Design the block that carries one end of a tilting camera drum and three lamps on the robot's nose. One per robot, 100 a year.

Datum: the face toward the drum, and a level line 21.5 mm ahead of the nose wall. The tilt axis is 3 mm ahead of that line and 2.5 mm above it; its bearing is 10 x 19 x 5 mm. An 8 mm stop pin, 20 mm from the axis, stands 4.5 mm out toward the drum, 6.5 mm ahead of the line and 17.2 mm below it. The wall offers M4 screws 39.25 mm out and 3 mm dowels 10.25 mm out, each 14 mm above and below the line, and a 13 mm cable hole midway between the screws.

The lamps shine up, ahead and at 45° between. Their boards are 36 x 14 mm, with M2 screws 30 mm apart. A 500 N knock on the drum puts 0.8 kN on the pin. Stay within 60 mm outward and 32 mm below the line. Rain and spray.

Bearing, stop and wall face must agree closely, and the lamps need a dry chamber, so I mill one open box from 6061 and anodise it. At 100 a year no casting tool pays.

The box is 50.65 mm long and 60 mm high, open at the outer end for fitting boards and leads. Three flat facets aim the lamps. The walls there are 2.5 mm thick, enough for a lamp hole and two countersunk screws each. The back wall is 8 mm, for the M4 threads and the reamed dowel holes.

The floor toward the drum is 6.5 mm thick. The bearing presses 5 mm into it, against a 1.5 mm lip. The stop pin presses through the full floor in a 7.97 mm hole, with 6.5 mm of metal between it and the bearing. Its 0.8 kN over 8 × 6.5 mm averages 15 MPa; tipping adds to that at the hole's edge. Pocket corners of 6.5 mm radius suit a stout cutter at this depth. Three M2 threads in the rim take a cover.

The model, in CadQuery:

```python
"""Pivot block."""

import math
import cadquery as cq

PITCH = {2: 0.4, 2.5: 0.45, 3: 0.5, 4: 0.7, 6: 1, 10: 1}  # M10 is a fine thread
CLEAR = {2: 2.4, 2.5: 2.9, 3: 3.4, 4: 4.5}
SINK = {2: 4.0, 2.5: 5.0, 3: 6.8, 4: 8.6}  # countersinks of 90 deg
SIDE = 117
FOAM_SET = 0.7
HEAD_Y = -138.5
AXIS_AT = (-3, 2.5)  # the tilt axis lies ahead of the datum and above it, so that the drum's chin stays higher than the belly at every tilt
HEAD_W, DRUM_W, DRUM_GAP, COVER_T = 138, 30.8, 0.35, 1.9
BLOCK_X = DRUM_W / 2 + DRUM_GAP
BLOCK_L = HEAD_W / 2 - COVER_T - FOAM_SET - BLOCK_X
HEAD_BACK, HEAD_FRONT, HEAD_HALF, FACET, CHIN = -SIDE - HEAD_Y, -29.5, 30, 21, 9.5
HEAD_WALL, BACK_WALL, CHIN_WALL, BLOCK_FLOOR, POCKET_R = 2.5, 8, 7, 6.5, 6.5
LAMP_X, LAMP_HOLE, LAMP_SINK, LAMP_PITCH = 41, 6.5, 8, 30
LAMPS = [(2.5, HEAD_HALF, 0), (HEAD_FRONT + FACET / 2, HEAD_HALF - FACET / 2, 45), (HEAD_FRONT, -5.5, 90)]  # y, z, lean from upright
HEAD_SCREW_X, HEAD_DOWEL_X, HEAD_DOWEL_HOLE, HEAD_DOWEL_LEAD, HEAD_FIX_Z = 55, 26, 3.03, 0.6, (-14, 14)
CABLE_HOLE = 13  # passes the leads of lamps and camera; the block at the drum's other end shares this size, for a servo's plug 10.7 across its corners
COVER_SCREWS = [(17.5, 25), (17.5, -25), (-21.2, -23.7)]
PIVOT_OD = 19
PIVOT_W = 5
PIVOT_LIP = 16.5
PIVOT_FIT = PIVOT_OD - 0.015  # press fit
PRESS_LEAD = 0.3
STOP_FIT = 7.97
STOP_R = 20
STOP_ANGLE = 260


def polar(r, angle):
    return r * math.cos(math.radians(angle)), r * math.sin(math.radians(angle))


def head_outline():
    return [(HEAD_BACK, -HEAD_HALF), (HEAD_BACK, HEAD_HALF), (HEAD_FRONT + FACET, HEAD_HALF), (HEAD_FRONT, HEAD_HALF - FACET),
            (HEAD_FRONT, CHIN - HEAD_HALF), (HEAD_FRONT + CHIN, -HEAD_HALF)]


def head_pocket():
    back, front, half = HEAD_BACK - BACK_WALL, HEAD_FRONT + HEAD_WALL, HEAD_HALF - HEAD_WALL
    facet, chin = FACET - HEAD_WALL * (2 - math.sqrt(2)), CHIN + CHIN_WALL * math.sqrt(2) - 2 * HEAD_WALL
    return [(back, -half), (back, half), (front + facet, half), (front, half - facet), (front, chin - half), (front + chin, -half)]


def tapped(work, points, size, depth):
    """Blind tapped holes at the points; the drill goes three pitches deeper."""
    work = work.pushPoints(points).hole(size, depth)
    return work.pushPoints(points).hole(size - PITCH[size], depth + 3 * PITCH[size])


def led_in(work, points, d, depth, lead=PRESS_LEAD):
    """Holes at the points with a lead-in of 45 deg."""
    return work.pushPoints(points).cskHole(d, d + 2 * lead, 90, depth)


def reamed(work, points, d, depth, lead):
    """Blind reamed holes at the points, over their pilot holes."""
    work = led_in(work, points, d, depth, lead)
    return work.pushPoints(points).hole(round(d - 0.2, 1), depth + 1)


def sunk(work, points, size, depth):
    """Countersunk clearance holes at the points."""
    return work.pushPoints(points).cskHole(CLEAR[size], SINK[size], 90, depth)


def on_facet(x, lamp):
    y, z, lean = lamp
    up, ahead = polar(1, lean)
    return cq.Workplane(cq.Plane(origin=(x, y, z), xDir=(1, 0, 0), normal=(0, -ahead, up)))


STOP_AT = tuple(axis + off for axis, off in zip(AXIS_AT, polar(STOP_R, STOP_ANGLE)))

pocket = (
    cq.Workplane("YZ", origin=(-BLOCK_FLOOR, 0, 0))
    .polyline(head_pocket()).close()
    .extrude(-BLOCK_L)
    .edges("|X").fillet(POCKET_R)
)
block = cq.Workplane("YZ").polyline(head_outline()).close().extrude(-BLOCK_L).cut(pocket)

# lamps and their screws
for lamp in LAMPS:
    block = block.copyWorkplane(on_facet(BLOCK_X - LAMP_X, lamp))
    block = block.pushPoints([(0, 0)]).cskHole(LAMP_HOLE, LAMP_SINK, 90, HEAD_WALL + 0.5)
    block = sunk(block, [(-LAMP_PITCH / 2, 0), (LAMP_PITCH / 2, 0)], 2, HEAD_WALL + 0.5)

# cover screws, in the open end; local x is z, local y is y
end = cq.Workplane(cq.Plane(origin=(-BLOCK_L, 0, 0), xDir=(0, 0, 1), normal=(-1, 0, 0)))
block = tapped(block.copyWorkplane(end), [(z, y) for y, z in COVER_SCREWS], 2, 5.5)

# screws, dowels and cables through the back; local x is z, local y is x
screw_x, dowel_x = BLOCK_X - HEAD_SCREW_X, BLOCK_X - HEAD_DOWEL_X
block = (
    block.copyWorkplane(cq.Workplane("ZX", origin=(0, HEAD_BACK, 0)))
    .pushPoints([(z, screw_x) for z in HEAD_FIX_Z]).hole(4, BACK_WALL + 0.5)
    .pushPoints([(0, screw_x)]).hole(CABLE_HOLE, BACK_WALL + 0.5)
)
block = reamed(block, [(z, dowel_x) for z in HEAD_FIX_Z], HEAD_DOWEL_HOLE, 5.5, HEAD_DOWEL_LEAD)

# pivot bearing and stop pin, in the floor
block = block.copyWorkplane(cq.Workplane("YZ"))
block = led_in(block, [AXIS_AT], PIVOT_FIT, PIVOT_W)
block = block.pushPoints([AXIS_AT]).hole(PIVOT_LIP, BLOCK_FLOOR)
block = led_in(block, [STOP_AT], STOP_FIT, BLOCK_FLOOR)

result = block
```
